Two 3 mm plates form the top and bottom of a drone's hub. Near their edge they must be held at a fixed distance and tied together.

1. The inner faces of the plates are 52 mm apart.
2. An M4 x 10 button screw comes through each plate on a common axis.
3. Each screw clamps with about 2 kN.
4. The axis is 9 mm from the inside of the hub's rim at the closest place. At half of the posts a flat rib stands between the plates on the side away from the rim, its face 5 mm from the axis.
5. The part sits in a closed, dry bay on an aircraft, so mass counts.
6. 1,920 a year.

A plain round post does this job, turned from 8 mm 6061-T6 bar and faced to 52 mm. It leaves 5 mm to the rim and 1 mm to the rib, so the post can't be made much thicker.

Both ends are tapped M4. A 10 mm screw through a 3 mm plate reaches 7 mm in, so the threads run 11 mm deep and the screw can't bottom before it clamps. The middle 30 mm stays solid; drilling right through would add work and save little.

The weakest section is round the thread: π/4 x (8² − 4²) = 38 mm², so 2 kN gives 53 MPa. There are no flats or shoulders. The posts are tumbled to remove burrs, then anodised with the threads masked.

CAD program (build123d, mm):

```python
"""Rim post. It stands on z = 0 between the plates, and is tapped at both ends."""

from build123d import *

BAY = 26  # half the height between the plates
RIM_POST_D = 8
RIM_POST_THREAD = 11
CUT = Mode.SUBTRACT
STANDING = (Align.CENTER, Align.CENTER, Align.MIN)


def posts(d, places, z0, z1, mode=Mode.ADD):
    with Locations(*[(x, y, min(z0, z1)) for x, y in places]):
        Cylinder(d / 2, abs(z1 - z0), align=STANDING, mode=mode)


CENTRE = [(0, 0)]

with BuildPart() as post:
    posts(RIM_POST_D, CENTRE, 0, 2 * BAY)
    posts(4, CENTRE, 0, RIM_POST_THREAD, CUT)
    posts(4, CENTRE, 2 * BAY - RIM_POST_THREAD, 2 * BAY, CUT)

result = post.part
```
